Background: coils are wound tightly round the teeth of a punched steel core, and at each end face the wire would bear on sharp edges. This part lies between the two.
- Core: 18 teeth, 6.5 mm wide; slot floors at radius 26 mm.
- Slot liners, 0.25 mm thick, stand 0.5 mm out of the core; the wire presses their ends outward by 0.13 mm.
- Coils reach out to radius 38.2 mm; sensors stand in the core from radius 39.3 mm.
- At one end a 46 mm collar, 1.5 mm high, rises from the core's face.
- Wire is laid in from outside the core.
- Winding up to 130 °C; varnished in place.
- The same part at both ends, 40,000 a year.

A flat sheet does this job. I cut it from 1 mm PET, laminated from heat-set, oriented film that is rated for 130 °C; plain PET sheet softens near 75 °C. It is cut with a punch and die, which holds the slots within about 0.05 mm and leaves no draft or gate. A steel-rule die would cost less, but it is only good to about 0.25 mm, and the arms could then stick out 0.1 mm over the core's slots, in the liners' way. It is twice as thick as the liners stand out, so their ends finish inside its slots and the coil doesn't bend over them.

The outline follows the core, but each slot is 0.15 mm larger all round. That takes the 0.13 mm by which the wire pushes the liners out, and leaves arms 6.2 mm wide on the 6.5 mm teeth. The slots run out through the edge, so the wire has a clear way in.

At 77 mm across, the arms reach past the last turn and stop 0.8 mm short of the sensors. The 46.5 mm bore drops over the collar with 0.25 mm to spare on each side.

CAD program (build123d, mm):

```python
"""End insulator."""

from math import cos, radians, tan
from build123d import *

IRON_BORE = 88
MAGNET_T = 2.5
AIR_GAP = 0.5
SLOTS = 18
TOOTH_W = 6.5
SLOT_FLOOR = 26
SLOT_R = 0.5
INSULATOR_T, INSULATOR_D, INSULATOR_BORE = 1, 77, 46.5
CUFF_ROOM = 0.15  # round the end insulators' slots: the wire presses the liners' ends in over the steel's edge
STATOR_D = IRON_BORE - 2 * (MAGNET_T + AIR_GAP)
SLOT_PITCH = 360 / SLOTS


def both_sides(points):
    """Corners on the +Y side, followed by their mirror images."""
    return [*points, *((r, -z) for r, z in reversed(points))]


def slot_half_width(radius):
    half = radians(SLOT_PITCH / 2)
    return radius * tan(half) - TOOTH_W / 2 / cos(half)


def slot_shape(roof, inset=0):
    """A slot along X between two parallel-sided teeth, from its floor to roof."""
    floor, narrow = SLOT_FLOOR + inset, inset / cos(radians(SLOT_PITCH / 2))
    with BuildSketch() as slot:
        Polygon(*both_sides([(roof, slot_half_width(roof) - narrow), (floor, slot_half_width(floor) - narrow)]), align=None)
        fillet(slot.vertices().group_by(Axis.X)[0], SLOT_R - inset)
        fillet(slot.vertices().group_by(Axis.X)[-1], SLOT_R / 2)
    return slot.sketch


with BuildPart() as insulator:
    with BuildSketch():
        Circle(INSULATOR_D / 2)
        Circle(INSULATOR_BORE / 2, mode=Mode.SUBTRACT)
        with PolarLocations(0, SLOTS, SLOT_PITCH / 2):
            add(slot_shape(STATOR_D / 2, -CUFF_ROOM), mode=Mode.SUBTRACT)
    extrude(amount=INSULATOR_T)

result = insulator.part
```
